Our robot's two drive wheels sit on separate trailing arms, and the tall body sways on their soft springs. I need one piece that links the arms: free when both wheels rise together, stiff when one rises alone.

- Datum: the common pivot axis and the robot's centreline.
- The arms are 32 mm wide, centred 100 mm to each side. The wheel axles lie 84 mm behind the pivots; the track is 296 mm.
- Each arm has a flat underside 1.5 mm above the pivot axis, with two M6 threads on its centreline, 28 and 44 mm behind the axis. Ahead of 16 mm behind the axis, the arm steps down.
- Each wheel travels 10 mm up and 13 mm down, in opposite directions at worst.
- Roll stiffness through the wheels: at least 1,800 N m/rad.

It works just above damp floors. We need 300 a year.

A flat strip does both jobs: it moves with the arms when they swing together and twists when they don't. I cut it from tempered spring steel, so it needs neither bending nor hardening.

It is 232 mm long, to the arms' outer faces, and 30 x 3 mm in section. The free length between the arms is 168 mm. Torsion gives about 119 N m/rad. The strip also lies 36 mm behind the pivots, so it bends when the arms part, which adds about 46. One radian of roll turns the arms 296 / 84 = 3.5 radians apart, giving at least 165 x 3.5² = 2,000 N m/rad.

With one wheel fully up and the other fully down, the arms stand 0.28 rad apart. Twist and bending then combine to roughly 940 MPa, which mild steel would not survive.

Four 6.6 mm holes take the M6 screws. The edges are deburred against fatigue, and paint keeps off the damp.

CAD program (CadQuery, mm):

```python
"""Anti-roll leaf. Bolted under both swing arms. It goes along when both wheels rise, and twists when one rises alone, so the drive wheels hold the robot upright over their whole track.

The origin is the middle of its underside, on the robot's centreline, 36 mm behind the pivot axis and 1.5 mm below it; +y is forward. LEAF_Y is measured forward from the wheel axles.
"""

import cadquery as cq

CLEAR = {3: 3.4, 4: 4.5, 5: 5.5, 6: 6.6, 8: 9}  # ISO 273, medium
ARM_X = 100
ARM_W = 32
LEAF_W, LEAF_T, LEAF_Y, LEAF_PITCH = 30, 3, 48, 16  # at least 165 N m a radian between the arms, so 2000 against the robot's roll
SIDES = (-1, 1)
LEAF_BOLTS = [(side * ARM_X, LEAF_Y + k * LEAF_PITCH / 2) for side in SIDES for k in SIDES]

leaf = (
    cq.Workplane("XY")
    .rect(2 * ARM_X + ARM_W, LEAF_W)
    .extrude(LEAF_T)
    .edges("|Z")
    .fillet(4)
    .cut(
        cq.Workplane("XY", origin=(0, -LEAF_Y, 0))
        .pushPoints(LEAF_BOLTS)
        .circle(CLEAR[6] / 2)
        .extrude(LEAF_T)
    )
)

result = leaf
```
